- Joins a drone's arm tube to two motors, one above and one below.
- Datum: where the motors' axis crosses the arm's; u outward along the arm, v across; mm.
- Tube: 62 bore, ending at u -135. Leads come through it.
- Motor plates lie at heights ±40, 80 wide. Their screws are at u -127 and -58, v ±33. Each has a foot, 10 × 62 and 16 deep, reaching in at u 33 to 43, with M5 threads at v ±25, 9 from the plate.
- Two speed controllers hang side by side at u -118.5 to -64.5, within v ±36.5, and need air from top to bottom.
- Leads loop outside them and need about 90 of length.
- A lamp, 34 × 64 and 5 deep, sits in the outer end under a cover with M4 screws at v ±33, height ±14.
- 672 N lift; 23 N m about the motor axis if one motor stops.
- 400 a year.

Everything here hangs on accurate faces at right angles, so I mill the block in one piece from 90 mm square 6061 bar, which leaves 5 mm a side to cut the 80 mm faces true. A separate spigot would add a joint where the arm's bending enters.

The spigot is 61.8 mm, bonded 50 mm deep, and two 5 mm cross-pin holes back up the glue. Its 55 mm bore passes the leads. At its root 672 N × 135 mm gives 91 N m, or about 11 MPa.

Two bays run right through from top to bottom. The first, 55 × 74 mm, is the controllers' air duct, with 0.5 mm round them. The second is 95 mm long, for the lead loops. A 52 mm neck joins them and leaves a boss on each side for the plate screws. Side walls are 3 mm, and the bays' 8.5 mm corners suit a long cutter.

The end wall is 6 mm, with countersunk holes for the plates' feet, so each plate is held on both sides of its motor.

The part in build123d (millimetres):

```python
"""Tip block. A spigot for the tube, an upright duct in which the rotors' wash cools the speed controllers, and a bay for the leads."""

import math
from build123d import *

CORNERS = [(1, -1), (1, 1), (-1, 1), (-1, -1)]  # signs that mirror a point to four places
BOND = 0.1
TUBE_D, TUBE_WALL, TUBE_U = 70, 4, (-737, -135)  # high-modulus carbon, four plies in five along it and the rest at 45 degrees, ground to h9
TUBE_BORE = TUBE_D - 2 * TUBE_WALL
TUBE_SPIGOT_D, TUBE_SPIGOT_L, TIP_PIN_U, TIP_PIN = TUBE_BORE - 2 * BOND, 50, -160, (5, 8)  # the spigot is bonded in the tube's outer end; pin diameter and length
BLOCK, BLOCK_U, BLOCK_R, BLOCK_WALL = 80, (TUBE_U[1], 49), 5, 3
BLOCK_BAYS, BAY_R, NECK_W, BLOCK_BORE = [(-119, -64), (-52, 43)], 8.5, 52, 55  # the air duct, and the room for the leads
BLOCK_SCREWS = [(u, v) for u in (-127, -58) for v in (-33, 33)]
FOOT_SCREW_V = 25
FOOT_SCREW_DROP = 9
END_SCREWS = (33, 14)
LIGHT_ROOM = (36, 66)
PITCH = {3: 0.5, 4: 0.7, 5: 0.8, 6: 1, 8: 1.25}
CLEAR = {3: 3.4, 4: 4.5, 5: 5.5, 6: 6.6, 8: 9}
SUNK_HEAD = 2.24
UP = (Align.CENTER, Align.CENTER, Align.MIN)
DOWN = (Align.CENTER, Align.CENTER, Align.MAX)


def four(x, y):
    return [(sx * x, sy * y) for sx, sy in CORNERS]


def outline(corners):
    """A face from corners (x, y, radius)."""
    if sum(a[0] * b[1] - b[0] * a[1] for a, b in zip(corners, [*corners[1:], corners[0]])) < 0:
        corners = corners[::-1]
    points, ends, edges = [Vector(*c[:2]) for c in corners], [], []
    for before, corner, after, (_, _, *radius) in zip([points[-1], *points], points, [*points[1:], points[0]], corners):
        back, on = (before - corner).normalized(), (after - corner).normalized()
        setback = sum(radius) / math.tan(math.radians(back.get_angle(on)) / 2)
        ends.append((corner + back * setback, corner + on * setback, -back))
    for (start, end, way), (following, _, _) in zip(ends, [*ends[1:], ends[0]]):
        if (end - start).length > 1e-6:
            edges.append(Edge.make_tangent_arc(start, way, end))
        if (following - end).length > 1e-6:
            edges.append(Edge.make_line(end, following))
    return Face(Wire(edges))


def tapped(size, depth):
    """A tapped hole at each current location, blind but for the M4, which come out in the bay; the core hole runs three pitches on."""
    Cylinder(size / 2, depth, align=DOWN, mode=Mode.SUBTRACT)
    Cylinder((size - PITCH[size]) / 2, depth + 3 * PITCH[size], align=DOWN, mode=Mode.SUBTRACT)


def sunk(size):
    """A countersunk clearance hole at each current location."""
    CounterSinkHole(CLEAR[size] / 2, SUNK_HEAD * size / 2, depth=12, counter_sink_angle=90)


def bay_plan(start, end, width=BLOCK - 2 * BLOCK_WALL):
    return outline([((start + end) / 2 + x, y, BAY_R) for x, y in four((end - start) / 2, width / 2)])


def block_plan(end):
    return outline([(BLOCK_U[0], -BLOCK / 2, BLOCK_R), (end, -BLOCK / 2, 0), (end, BLOCK / 2, 0), (BLOCK_U[0], BLOCK / 2, BLOCK_R)])


SPIGOT_U, FOOT_SCREWS = BLOCK_U[0] - TUBE_SPIGOT_L, four(FOOT_SCREW_V, BLOCK / 2 - FOOT_SCREW_DROP)


def neck_plan():
    """The way between the two bays; it leaves a boss for a plate screw on each side."""
    return bay_plan(BLOCK_BAYS[0][1] - 12, BLOCK_BAYS[1][0] + 12, NECK_W)


with BuildPart() as block:
    extrude(block_plan(BLOCK_U[1]), amount=BLOCK / 2, both=True)
    with Locations(Plane.YZ.offset(SPIGOT_U)):
        Cylinder(TUBE_SPIGOT_D / 2, TUBE_SPIGOT_L, align=UP)
    chamfer(block.edges().group_by(Axis.X)[0], 0.8)
    with Locations(Plane.YZ.offset(SPIGOT_U)):
        Cylinder(BLOCK_BORE / 2, BLOCK_BAYS[0][0] - SPIGOT_U + 1, align=UP, mode=Mode.SUBTRACT)
    with Locations((TIP_PIN_U, 0)):
        Hole(TIP_PIN[0] / 2, BLOCK)
    for plan in (*[bay_plan(*bay) for bay in BLOCK_BAYS], neck_plan()):
        extrude(plan, amount=BLOCK, both=True, mode=Mode.SUBTRACT)
    for flip in (0, 180):
        with Locations(Rot(flip, 0, 0) * Pos(0, 0, BLOCK / 2)), Locations(*BLOCK_SCREWS):
            tapped(5, 10)
    with BuildSketch(Plane.YZ.offset(BLOCK_U[1])):
        RectangleRounded(*LIGHT_ROOM, 6)
    extrude(amount=-10, mode=Mode.SUBTRACT)
    with Locations(Plane.YZ.offset(BLOCK_U[1])):
        with Locations(*four(*END_SCREWS)):
            tapped(4, 8)
        with Locations(*FOOT_SCREWS):
            sunk(5)

result = block.part
```
